A mannequin robot needs a hollow head with lit eyes behind a dark face plate, 50 a year. Datum: neck axis, top of the neck plate.
- Neck plate: steel, 6 mm thick, 88 mm across. Holes for M5 from below: one 32 mm ahead, two 24 mm behind and 26 mm to each side. A 16 mm hole for the lead lies 30 mm behind.
- Face plate: goes in from behind and laps the opening by 5 mm inside. Visible opening 82 mm high, 72 mm wide at the brow and 68 mm at the chin, its middle 148 mm up.
- Eye display: 64 mm square, fitted and serviced from behind.
- Back cover: starts 50 mm behind the axis; two 2.9 mm tapping screws, 50 mm each side, 148 mm up.
- Human look, crown no more than 250 mm up.
- Only its own weight and knocks to bear.

A face has curves in every direction, and this one also needs bosses and lugs inside. At fifty a year, printing in nylon powder makes all of that in one piece without a tool. Paint gives the skin.

The wall is 3 mm. The neck is a 90 mm cylinder that just covers the neck plate, with a 4 mm floor. Three 12 mm bosses on it take heat-set M5 inserts, because the head comes off for service and threads cut in nylon would wear.

Round the lead's hole, a 15.4 mm spigot reaches 7 mm down through the steel plate. It locates the head, and its 12 mm bore keeps the lead off the steel edge.

The back is cut off flat 50 mm behind the axis, which leaves an opening wide enough for face plate and display. Two lugs at its sides hold the cover's screws. The crown is 225 mm above the neck plate.

CAD program (FreeCAD, mm):

```python
"""Head. Heights run from the robot's floor: the top of the neck plate lies at z = 1325, on the neck's axis. The face looks toward -y."""

import math
import FreeCAD as App
import Part
from FreeCAD import Vector

SIDES = (1, -1)  # left, right
PILOT = 2.3  # for a 2.9 tapping screw in plastic
PRINT_WALL = 3
HEAD = [(1385, 9, -62, -42), (1390, 30, -78, -4), (1400, 45, -86, 30), (1420, 58, -91, 60), (1450, 66, -93, 85), (1480, 67, -91, 94), (1510, 59, -81, 87), (1530, 46, -62, 69), (1543, 29, -37, 45), (1548, 16, -18, 27), (1550, 4, -1, 10)]
NECK_D, NECK_Z = 90, 1325
WINDOW_W = (72, 68)
WINDOW_H = 82
WINDOW_Z = 1473
WINDOW_R = (13, 4)  # corners at brow and chin
COVER_Y, COVER_SCREW_X = 50, 50  # the head's back cover
FLANGE_T = 6
NECK_SCREWS, NECK_LEAD, NECK_LEAD_D = [(0, -32), (26, 24), (-26, 24)], (0, 30), 16


def fair(rows, count):
    """Rows at even steps, on curves that pass through the given ones and never overshoot them."""
    steps = [max(abs(v - u) for u, v in zip(a, b)) for a, b in zip(rows, rows[1:])]
    rates = [[(v - u) / h for u, v in zip(a, b)] for a, b, h in zip(rows, rows[1:], steps)]
    slopes = [rates[0], *([2 * p * q / (p + q) if p * q > 0 else 0 for p, q in zip(a, b)] for a, b in zip(rates, rates[1:])), rates[-1]]
    starts, out = [sum(steps[:k]) for k in range(len(steps) + 1)], []
    for s in (i * starts[-1] / (count - 1) for i in range(count)):
        k = max(j for j in range(len(steps)) if starts[j] <= s + 1e-9)
        t, h = (s - starts[k]) / steps[k], steps[k]
        out.append([(1 + 2 * t) * (1 - t) ** 2 * a + t * (1 - t) ** 2 * h * p + t * t * (3 - 2 * t) * b + t * t * (t - 1) * h * q
                    for a, b, p, q in zip(rows[k], rows[k + 1], slopes[k], slopes[k + 1])])
    return out


def centre(ring):
    return sum(ring, Vector()) * (1 / len(ring))


def oval(middle, u, v, full=0.0, count=16):
    """A ring of points with the half axes u and v; full pushes it toward a rectangle."""
    turns = [2 * math.pi * (k + 0.5) / count for k in range(count)]
    return [middle + (u * math.cos(t) + v * math.sin(t)) * (1 + full * math.sin(2 * t) ** 2) for t in turns]


def grown(rings, by):
    """The rings moved along the surface's normal (outward if by is positive); the two end rings stay flat."""
    out, count, last = [], len(rings[0]), len(rings) - 1
    for i, ring in enumerate(rings):
        middle, moved = centre(ring), []
        for k in range(count):
            normal = (ring[(k + 1) % count] - ring[k - 1]).cross(rings[min(i + 1, last)][k] - rings[max(i - 1, 0)][k])
            normal.normalize()
            moved.append(normal)
        if i == 0:
            outward = math.copysign(1, sum(n.dot(p - middle) for n, p in zip(moved, ring)))
        moved = [p + n * (outward * by) for p, n in zip(ring, moved)]
        if i in (0, last):
            axis, middle = (ring[0] - middle).cross(ring[count // 4] - middle), centre(moved)
            axis.normalize()
            moved = [p - axis * (p - middle).dot(axis) for p in moved]
        out.append(moved)
    return out


def spline(points, start, end):
    """A cubic spline through five points at the parameters 0 to 4, with the derivatives start and end."""
    first, last = points[0] + start * (1 / 3), points[4] - end * (1 / 3)
    a, b = points[1] * 12 - first * 3, points[3] * 12 - last * 3
    middle = (points[2] * 42 - a - b) * (1 / 24)
    poles = [points[0], first, (a - middle * 2) * (1 / 7), middle, (b - middle * 2) * (1 / 7), last, points[4]]
    curve = Part.BSplineCurve()
    curve.buildFromPolesMultsKnots(poles, [4, 1, 1, 1, 4], [0.0, 1.0, 2.0, 3.0, 4.0], False, 3)
    return curve.toShape()


def lofted(rings):
    """A smooth solid through rings of 16 points."""
    count, step, wires = len(rings[0]), len(rings[0]) // 4, []
    for ring in rings:
        pulls = [((ring[(k + 1) % count] - ring[k - 1]) * 8 - ring[(k + 2) % count] + ring[k - 2]) * (1 / 12) for k in range(count)]
        wires.append(Part.Wire([spline((ring + ring)[k:k + step + 1], pulls[k] + pulls[k + 1] * 0.001, pulls[(k + step) % count])
                                for k in range(0, count, step)]))  # four quarters with a trace of a corner, which keeps the loft from twisting
    return Part.makeLoft(wires, True, False, False, 8)


def head_body(inset=0.0):
    return lofted(grown([oval(Vector(0, (front + back) / 2, z), Vector(half, 0, 0), Vector(0, (back - front) / 2, 0), 0.02) for z, half, front, back in fair(HEAD, 28)], -inset))


def window(depth):
    (brow, chin), high = (width / 2 for width in WINDOW_W), WINDOW_H / 2
    corners = [(chin, -high), (brow, high), (-brow, high), (-chin, -high), (chin, -high)]
    outline = Part.makePolygon([Vector(x, 0, WINDOW_Z + z) for x, z in corners])
    body = Part.Face(outline).extrude(Vector(0, -depth, 0))
    for side, radius in zip(SIDES, WINDOW_R):
        body = body.makeFillet(radius, [e for e in body.Edges
                                        if abs(e.BoundBox.YLength - depth) < 0.01 and side * (e.CenterOfMass.z - WINDOW_Z) > 0])
    return body


floor = 4
head = head_body().fuse(Part.makeCylinder(NECK_D / 2, 110, Vector(0, 0, NECK_Z)))
head = head.cut(head_body(PRINT_WALL))
head = head.cut(Part.makeCylinder(NECK_D / 2 - PRINT_WALL, 110, Vector(0, 0, NECK_Z + floor)))
head = head.cut(window(120))
head = head.cut(Part.makeBox(200, 100, 300, Vector(-100, COVER_Y, 1300)))

for x, y in NECK_SCREWS:  # bosses for heat-set inserts M5
    head = head.fuse(Part.makeCylinder(6, 12, Vector(x, y, NECK_Z)))
    head = head.cut(Part.makeCylinder(3, 12, Vector(x, y, NECK_Z)))

# a spigot locates the head, and bushes the lead's hole
head = head.fuse(Part.makeCylinder(NECK_LEAD_D / 2 - 0.3, FLANGE_T + 1, Vector(*NECK_LEAD, NECK_Z - FLANGE_T - 1)))
head = head.cut(Part.makeCylinder(NECK_LEAD_D / 2 - 2, 4 * floor, Vector(*NECK_LEAD, NECK_Z - 2 * floor)))

# lugs for the back cover
lug_space = head_body(PRINT_WALL / 2)
for s in SIDES:
    screw = Vector(s * COVER_SCREW_X, COVER_Y, WINDOW_Z)
    lug = Part.makeCylinder(5, 10, screw, Vector(0, -1, 0))
    lug = lug.fuse(Part.makeBox(16, 10, 10, Vector(s * (COVER_SCREW_X + 8) - 8, COVER_Y - 10, WINDOW_Z - 5)))
    lug = lug.cut(Part.makeCylinder(PILOT / 2, 10, screw, Vector(0, -1, 0)))
    head = head.fuse(lug.common(lug_space))

result = head.removeSplitter()
Part.show(result)
```
